Design the wheel that moves a culture chamber's air through its HEPA filter. It turns at 2,800 rpm, clockwise seen from above, and should give about 200 Pa. Air enters from below and leaves sideways.

Heights count down from the plate that carries the motor. The 6 mm shaft points down on the fan axis. A clip on it gives a stop at 8 mm. From there the shaft has a flat, 2 mm from its axis, for 13 mm, and then an M4 thread for 9 mm. The scroll round the wheel has its floor at 54 mm, with a 51 mm inlet in the middle, and its wall comes as near as 50 mm to the axis.

The air is at 37 °C, nearly saturated, with 5% CO2, and the wheel runs for weeks without a stop. It must come off the shaft for cleaning with ethanol. Build rate: 3,000 a year.

At 2,800 rpm an 89 mm wheel has a tip speed of π x 0.089 x 2,800 / 60 = 13 m/s. That is good for about 1.15 x 13² = 194 Pa, close to the figure asked. It leaves over 5 mm to the scroll's wall.

The wheel is moulded in polypropylene, which neither rusts in humid air nor minds ethanol. Its 24 blades curve forward and hang 36 mm down from a 4 mm disc. Their lower ends are free, with no ring, so the mould opens straight along the axis; 0.6° of draft helps. At speed a 0.6 g blade pulls outward with 0.0006 x 0.039 x 293² = 2 N.

A 2 mm disc is too thin for that pull, which acts about 17.5 mm below the disc's middle. The 24 blades bend it with 24 x 2 x 17.5 / 2π = 134 N·mm per radian, against a stiffness of 1,300 x 2³ / (12 x 0.6) = 1,440 N·mm. That tilts the blades by 0.09 rad and spreads their ends by about 3 mm; in weeks at 37 °C polypropylene creeps to about a third of its stiffness, and the ends can reach the scroll's wall. So the disc is 4 mm thick. The added 2 mm lie on top, which still leaves 12 mm to the motor's plate. The pull now acts 18.5 mm below the disc's middle and bends it with 24 x 2 x 18.5 / 2π = 141 N·mm per radian, but the disc is eight times as stiff, at 11,520 N·mm. The blades' ends, 38 mm below its middle, spread by 38 x 141 / 11,520 = 0.47 mm at first and by about 1.4 mm after creep, well short of the wall.

The blades end 2 mm above the scroll's floor, close to the inlet. The hub rises 4 mm above the disc to meet the clip. Its D-shaped bore takes the drive from the flat. At 14 mm the hub is 1 mm longer than the flat, so the nut clamps the hub and not the shaft's shoulder.

CAD program (build123d, mm):

```python
"""Blower wheel. Forward-curved blades, for turning clockwise as seen from above; a flat drives it, and its nut holds it against a clip. z = 0 is the hub's top, 8 mm below the motor's plate."""

from build123d import *

WHEEL_D = 89
WHEEL_H = 40
DISC = 4  # a thinner one dishes under the blades' pull
BLADES = 24
HUB_H = 14
CUT = Mode.SUBTRACT


def level(z=0):
    return Plane.XY.offset(z)


def turned(*points):
    """A round piece from its half section, as (radius, z)."""
    with BuildPart() as piece:
        with BuildSketch(Plane.XZ):
            Polygon(*points, align=None)
        revolve(axis=Axis.Z)
    return piece.part


def d_section(play):
    with BuildSketch() as section:
        Circle(3 + play)
        with Locations((4 + play, 0)):
            Rectangle(4, 8, mode=CUT)
    return section.sketch


tip = WHEEL_D / 2 - 1.2
with BuildPart() as blade:
    with BuildSketch(level(-8)):
        with BuildLine():
            arc = ThreePointArc((34, 0), (39, -0.3), (tip - 0.2, -4))
        SlotArc(arc, 2)
    extrude(amount=WHEEL_H - DISC, dir=(0, 0, -1), taper=0.6)
with BuildPart() as wheel:
    add(turned((0, 0), (5.4, 0), (5.5, DISC - 8), (WHEEL_D / 2, DISC - 8), (WHEEL_D / 2, -8), (5.5, -8), (5.4, -HUB_H), (0, -HUB_H)))
    with PolarLocations(0, BLADES):
        add(blade.part)
    extrude(d_section(0.05), -HUB_H, mode=CUT)

result = wheel.part
```
